Homing a linear stage means running its carriage gently against a fixed plate. This pin, on the carriage's front face, makes the contact.

- It must touch the plate when the carriage face is 49 mm away.
- No adjustment may let that distance fall below 47.5 mm, or a rod seal would run onto spanner flats.
- The carriage has an M6 thread, free for 8.2 mm before it meets a cross hole. An M6 locknut, 5.2 mm high, bears on the carriage face.
- A round housing leaves 7 mm of room about the pin's axis.
- The plate is anodised aluminium and must not be dented.
- The motor may push with up to 585 N at homing speed. Full-speed impact is excluded.
- It is fitted from the front, before the plate is in place.
- Chips and splashes; 150 a year.

Contact comes at low speed, so the pin needs strength under a steady push. It is turned from 42CrMo4 and nickel plated against splashes.

The pin has a 6 mm shank and is 56.5 mm long in all: 49 mm stands out and 7.5 mm enters the carriage, 0.7 mm short of the cross hole. Even taken at the thread's 4.77 mm root over the whole free length, it buckles only at π² × 205,000 × 25.4 / 98² = 5.4 kN.

An 8 mm head spreads the load. Its face, less the chamfer and slot, has about 31 mm², so 585 N presses the aluminium with 19 MPa. A 1 mm slot in that face takes a screwdriver.

The thread is only 13.7 mm long. That suffices for the carriage and nut at the right setting. If the pin is screwed deeper, the nut runs out of thread with at least 48 mm still standing out, so the seal stays safe.

CAD program (OpenSCAD, mm):

```openscad
// Stop pin. z runs from the striking face to the threaded end.

$fn = 96;

edge = 0.5;  // chamfer round the striking face
pin_d = 6;
pin_out = 49;
pin_in = 7.5;
pin_lead = 0.7;
pin_head_d = 8;
pin_head_height = 4;
pin_slot_width = 1;
pin_slot_depth = 1.2;
eps = 0.01;

length = pin_out + pin_in;

// A solid of revolution about z, from [diameter, z] points.
module turned(points) {
    rotate_extrude()
        polygon([for (p = points) [p[0] / 2, p[1]]]);
}

difference() {
    turned([
        [0, 0],
        [pin_head_d - 2 * edge, 0],
        [pin_head_d, edge],
        [pin_head_d, pin_head_height],
        [pin_d, pin_head_height],
        [pin_d, length - pin_lead],
        [pin_d - 2 * pin_lead, length],
        [0, length]
    ]);
    translate([-pin_slot_width / 2, -pin_head_d / 2 - eps, -eps])
        cube([pin_slot_width, pin_head_d + 2 * eps, pin_slot_depth + eps]);
}
```
